A 15 kg battery, 290 mm long, stands on the steel floor plate of a mobile robot. Something must keep it from sliding lengthwise, one piece at each end.

Datum: the middle of the battery's underside, with y along its length.

- The battery ends at y = 145 and should have about 0.5 mm of play.
- The floor plate is 8 mm thick and has two M5 threads at x = ±20, y = 153.
- A wheel opening in the plate starts at y = 169; stay clear of it.
- A knock of 3 g pushes the battery against the piece with about 450 N.
- The battery is lifted in and out by hand, so it shouldn't have to clear a tall edge.
- Two padded straps across the battery's top, 175 mm up, hold it down; they are undone to lift it out.
- Twenty pieces a year.

This is a plain block, so I saw it from 15 × 10 mm aluminium flat bar, 60 mm long, and drill two 5.5 mm holes 40 mm apart. No bending or welding is needed.

With the screws at y = 153 the 15 mm width puts the inner face at 145.5, which gives the 0.5 mm of play. The outer face is at 160.5, well short of the wheel opening.

Ten millimetres of height is enough to catch the battery's lower edge and low enough to lift over. This counts on the straps being done up: the knock acts about 87.5 mm up, and its 450 × 87.5 = 39 N m outdoes the 147 N × 145 mm = 21 N m of the battery's weight, so without them the far end would rise. The push acts about 5 mm up, and the screws sit 7.5 mm from the outer edge. To keep the block from tipping they must hold 450 × 5 / 7.5 = 300 N between them, which is little for two M5 screws.

CAD program (CadQuery, mm):

```python
"""Battery stop, drawn from the middle of its own underside, which lies at y = 153 from the middle of the battery's."""

import cadquery as cq

BATTERY_STOP, BATTERY_STOP_PITCH = (60, 15, 10), 40
CLEARANCE = {2: 2.4, 2.5: 2.9, 3: 3.4, 4: 4.5, 5: 5.5, 6: 6.6, 8: 9}
BOTH = (-1, 1)

BATTERY_STOP_SCREWS = [(s * BATTERY_STOP_PITCH / 2, 0) for s in BOTH]

result = (
    cq.Workplane("XY")
    .box(*BATTERY_STOP, centered=(True, True, False))
    .faces(">Z")
    .workplane()
    .pushPoints(BATTERY_STOP_SCREWS)
    .hole(CLEARANCE[5])
)
```
